At the top of a double diaphragm pump, two check valves deliver in turn into one outlet. This part houses both balls and joins their flows.

Datum: the plane of the two valve joints, with x from the pump's centre plane.

- Joints face down at x = ±143. Below each lies a rubber seat, whose rim (radius 45.5 mm) must be pressed flat all round.
- A 57 mm ball rests on each seat, its centre 14 mm above the datum. It must lift far enough to pass 6 mm solids, stay guided and drop back.
- V-band clamps close the joints on 20° flanges of radius 54 with a 4.2 mm edge; the band's lips reach in to radius 49.3 and 13.3 mm up.
- Outlet: Rp 2, facing front at x = 0, 117 mm above the datum.
- Room above the datum: 230 mm.
- Pressure: 8.6 bar, pulsing at each stroke.
- Yearly need: 3,000.

The ball needs a wide housing and the outlet only a pipe, so each leg is a bulb of 48 mm radius that narrows to a 65 mm pipe. The bulb's bore has a radius of 41 mm. That leaves 12.5 mm round the ball and a flat land over the seat's rim. Its 48 mm outside also clears the clamp's lips.

Four ribs, 6 mm thick, guide the ball with 1.5 mm of play. Their upper ends slope in at 45° and stop it after 13 mm of lift. The slopes also centre it there, so the gap at the seat is 8 mm all round.

I gravity die cast the part in aluminium A356. One sand core forms pipe, bulbs and ribs, so the cages need no separate pieces. The 7 mm bulb wall sees about 0.86 x 41/7 = 5 MPa. Joints and port are milled, the thread is cut 27 mm deep, and the outside is painted.

The part in CadQuery (millimetres):

```python
"""Discharge manifold. Heights (z) are from the floor under the pump; the brief's datum, the plane of the valve joints, is at z = 518."""

from math import radians, sin, sqrt, tan
import cadquery as cq

LEG_X = 143
OUTLET_Z = 635
UPPER_JOINT_Z = 518
BALL_LIFT = 13
CAST_WALL = 6
RP_2 = 59.61
PIPE_R = 32.5
TOP_BEND = 33.5
PORT_Y, PORT_R, PORT_DEPTH, PORT_CORE = 64, 42, 34, 52
PORT_BORE, PORT_THREAD = 56.8, 27
BULB_R, BULB_STRAIGHT, BULB_HEIGHT, BULB_NECK = 48, 44, 80, 83
FLANGE_R = 54
FLANGE_RIM = 4.2
FLANGE_TAPER = 20
BALL_R, CAGE_R, CAGE_RIB, MOUTH_R = 28.5, 30, 6, 41
SEAT_BORE_R = 22
SEAT_SQUEEZE = 0.8
SEAT_CONE = 5
SEAT_ANGLE = 35
SEAT_TOP_R = SEAT_BORE_R + SEAT_CONE * tan(radians(SEAT_ANGLE))
BALL_Z = SEAT_SQUEEZE + (BALL_R / sin(radians(SEAT_ANGLE)) - SEAT_TOP_R / tan(radians(SEAT_ANGLE))) - 0.1


def outline(points):
    """A flat sketch through (u, v) corners; a third number rounds that corner."""
    corners = [p[:2] for p in points]
    sketch = cq.Sketch().polygon(corners + corners[:1])
    for u, v, radius in (p for p in points if len(p) > 2):
        sketch = sketch.reset().vertices(cq.selectors.NearestToPointSelector((u, v, 0))).fillet(radius)
    return sketch.reset()


def turned(sketch, plane):
    """Revolves a (radius, height) sketch about the plane's y axis."""
    return cq.Workplane(plane).placeSketch(sketch).revolve(360, (0, 0, 0), (0, 1, 0))


def flange_z(r):
    return FLANGE_RIM + (FLANGE_R - r) * tan(radians(FLANGE_TAPER))


def leg(z):
    return cq.Plane(origin=(LEG_X, 0, z), xDir=(1, 0, 0), normal=(0, -1, 0))


def flange(z, neck_r):
    """The tapered flange above a clamped joint."""
    return turned(outline([(0, 0), (FLANGE_R, 0), (FLANGE_R, FLANGE_RIM, 1), (neck_r, flange_z(neck_r), 2), (neck_r, 12), (0, 12)]), leg(z))


def ball_cage(core, z):
    """Takes four ribs out of a core: they guide the ball and stop its lift."""
    stop = BALL_Z + BALL_LIFT + BALL_R * sqrt(2)
    profile = [(50, stop + 20), (16, stop - 9, 2), (16, stop - 16, 2), (CAGE_R, stop - CAGE_R), (CAGE_R, 9), (CAGE_R + 4, 3), (50, 3)]
    rib = cq.Workplane(leg(z)).placeSketch(outline(profile)).extrude(CAGE_RIB / 2, both=True)
    for angle in range(0, 360, 90):
        core = core.cut(rib.rotate((LEG_X, 0, 0), (LEG_X, 0, 1), angle))
    return core


def pipe_run(z, bend, r, end_z):
    """The right half of a manifold's pipe, turning down to the height end_z."""
    path = (
        cq.Workplane("XZ")
        .moveTo(0, z)
        .lineTo(LEG_X - bend, z)
        .tangentArcPoint((LEG_X, z - bend), relative=False)
        .lineTo(LEG_X, end_z)
        .wire()
    )
    return cq.Workplane("YZ", origin=(0, 0, z)).circle(r).sweep(path)


def port_plane(z):
    return cq.Plane(origin=(0, 0, z), xDir=(1, 0, 0), normal=(0, 0, -1))


def port_boss(z):
    return turned(outline([(0, -24), (PORT_R - 22, -24), (PORT_R, -4, 8), (PORT_R - 1.5, PORT_Y - 1.5), (PORT_R - 3, PORT_Y), (0, PORT_Y)]), port_plane(z))


def port_core(z):
    return turned(outline([(0, -17), (15, -17), (PORT_R - 9, 0, 8), (PORT_R - 9, PORT_Y - PORT_DEPTH - 8, 5), (PORT_CORE / 2, PORT_Y - PORT_DEPTH + 5, 5),
                           (PORT_CORE / 2, PORT_Y), (0, PORT_Y)]), port_plane(z))


def port_bore(z):
    """The Rp 2 port."""
    mouth = cq.Workplane("XZ", origin=(0, -PORT_Y, z))
    bore = mouth.circle(PORT_BORE / 2).extrude(-PORT_DEPTH)
    thread = cq.Workplane("XZ", origin=(0, -PORT_Y, z)).circle(RP_2 / 2).extrude(-PORT_THREAD)
    return bore.union(thread)


def bulb(r, neck_r):
    """The ball housing of the discharge manifold, outside or inside."""
    side = (
        cq.Workplane("XY")
        .moveTo(neck_r, BULB_NECK)
        .lineTo(0, BULB_NECK)
        .lineTo(0, 0)
        .lineTo(r, 0)
        .lineTo(r, BULB_STRAIGHT)
        .tangentArcPoint((neck_r, BULB_HEIGHT), relative=False)
        .close()
    )
    neck = cq.selectors.NearestToPointSelector((neck_r, BULB_HEIGHT, 0))
    sketch = cq.Sketch().face(side.val()).vertices(neck).fillet(5).reset()
    return turned(sketch, leg(UPPER_JOINT_Z))


def discharge_body():
    pipe = (
        pipe_run(OUTLET_Z, TOP_BEND, PIPE_R, UPPER_JOINT_Z + BULB_NECK)
        .union(bulb(BULB_R, PIPE_R))
        .union(flange(UPPER_JOINT_Z, BULB_R))
        .mirror("YZ", union=True)
    )
    both = pipe.union(port_boss(OUTLET_Z))
    # the curved seam where the port boss meets the pipe
    seam = [
        e for e in both.edges().vals()
        if e.geomType() not in ("LINE", "CIRCLE") and abs(e.Center().x) < PORT_R and e.Center().y < PORT_R / 2
    ]
    return both.newObject(seam).fillet(4)


def discharge_core():
    return (
        ball_cage(bulb(MOUTH_R, PIPE_R - CAST_WALL), UPPER_JOINT_Z)
        .union(pipe_run(OUTLET_Z, TOP_BEND, PIPE_R - CAST_WALL, UPPER_JOINT_Z + BULB_NECK))
        .mirror("YZ", union=True)
        .union(port_core(OUTLET_Z))
    )


manifold = discharge_body().cut(discharge_core()).cut(port_bore(OUTLET_Z))

result = manifold
```
